A robot car's front axle and steering servo stand on this plate, which hangs under the deck. From the middle of the rear axle (x to the left, y to the rear, mm), M3 standoffs rise at (±57.5, -60) and (±24, -155.5), and M3 posts at (±18.5, -136) and (0, -126). Four more M3 holes, at (±5.5, -124.5) and (±5.5, -152), stay free. Brass kingpin sleeves of 4.44 mm turn in it at (±28, -136), and M3 screws hold the servo's brackets at x -29.75 and 19.75, y -73 and -65. The front tyres, 65 x 26, have their middles 31 outboard of the kingpins and turn 30 degrees as the inner wheel, 26 as the outer. The plate's top lies 12 below the axle. Each wheel carries 7.5 N, and each sleeve presses sideways with up to 100 N. It is used indoors; 2,000 a year.

The outline follows the swinging tyres. Side tabs 127 mm across reach the rear standoffs, then the plate narrows to a 48 mm waist, which leaves at least 4.5 mm to the inner tyre at 30 degrees. It widens to 70 mm round the kingpins. The nose is bevelled, because a square corner would run 1.6 mm into the outer tyre.

Such a shape costs nothing extra on a laser, so it is cut from 4 mm acrylic. The 15 N of both wheels, between standoffs 95.5 mm apart, bends it by 233 N mm, or 1.6 MPa on the kingpin line with the holes taken out.

The kingpin holes are bearings, so they are drilled and reamed to 4.5 mm, with a small chamfer on top to lead the sleeves in. Below the chamfer 3.7 mm bear, so at 100 N the pressure is 100 / (4.44 x 3.7) = 6.1 MPa. Pillar holes are 3.2 mm to locate. The bracket holes are 3.4 mm, so that the servo can settle before tightening.

The model, in build123d:

```python
"""Lower plate.

x and y start at the middle of the rear axle; z = 0 is the plate's underside, 16 below the axle.
"""

from build123d import *

RIGHT, LEFT = SIDES = (-1, 1)
M3_CLEAR = 3.4
M3_CLOSE = 3.2
LEAD_IN = 0.3
WHEELBASE = 136
KINGPIN_X = 28
PLATE_T = 4


def pairs(*spots):
    """Each spot and its mirror image across the centre line."""
    return [(side * x, y) for x, y in spots for side in SIDES]


def outline(*spots):
    """A closed outline from its left half, listed from the tail to the nose."""
    return [(-x, y) for x, y in spots] + list(spots[::-1])


def near(sketch, spots):
    """The sketch's corners at these spots."""
    return [sketch.vertices().sort_by_distance((x, y, 0))[0] for x, y in spots]


STANDOFF_SPOTS = pairs((57.5, -60), (24, -155.5))
POST_X = 18.5
POST_BACK = 10  # a third post, behind the front axle, braces the bridge (the plate on the posts that holds the kingpins' upper ends) fore and aft
BRIDGE_HOLES = pairs((POST_X, 0)) + [(0, POST_BACK)]
POST_SPOTS = [(x, y - WHEELBASE) for x, y in BRIDGE_HOLES]
LOWER_TAB = [(63.5, -48.5), (63.5, -72)]
LOWER_WAIST = [(42, -72), (24, -98), (24, -109), (35, -122)]
LOWER_NOSE = [(35, -152.5), (24, -166.5)]
LOWER_TAB_R, LOWER_WAIST_R, LOWER_NOSE_R = 5, 10, 2
LOWER_HOLES = pairs((5.5, -124.5), (5.5, -152))
PIVOT_D = 4.5
SERVO_FOOT_HOLES = (9, 17)
SERVO_X, SERVO_Y = -15, -55
SERVO_L = 40
SERVO_SHAFT_IN = 10
SERVO_MID = SERVO_L / 2 - SERVO_SHAFT_IN
EAR_Z = 27
EAR_PITCH = (49.5, 10)
SERVO_BRACKET_SPOTS = [(SERVO_X + SERVO_MID + side * EAR_PITCH[0] / 2, SERVO_Y - EAR_Z) for side in SIDES]
SERVO_SCREW_SPOTS = [(x, y + back) for x, y in SERVO_BRACKET_SPOTS for back in SERVO_FOOT_HOLES]
KINGPIN_SPOTS = pairs((KINGPIN_X, -WHEELBASE))


def lower_plate_sketch():
    with BuildSketch() as plate:
        Polygon(*outline(*LOWER_TAB, *LOWER_WAIST, *LOWER_NOSE), align=None)
        fillet(near(plate, pairs(*LOWER_TAB)), LOWER_TAB_R)
        fillet(near(plate, pairs(*LOWER_WAIST)), LOWER_WAIST_R)
        fillet(near(plate, pairs(*LOWER_NOSE)), LOWER_NOSE_R)
        with Locations(*STANDOFF_SPOTS, *POST_SPOTS, *LOWER_HOLES):
            Circle(M3_CLOSE / 2, mode=Mode.SUBTRACT)
        with Locations(*SERVO_SCREW_SPOTS):
            Circle(M3_CLEAR / 2, mode=Mode.SUBTRACT)
    return plate.sketch


with BuildPart() as plate:
    extrude(lower_plate_sketch(), PLATE_T)
    with Locations(*[(x, y, PLATE_T) for x, y in KINGPIN_SPOTS]):
        CounterSinkHole(PIVOT_D / 2, PIVOT_D / 2 + LEAD_IN, counter_sink_angle=90)

result = plate.part
```
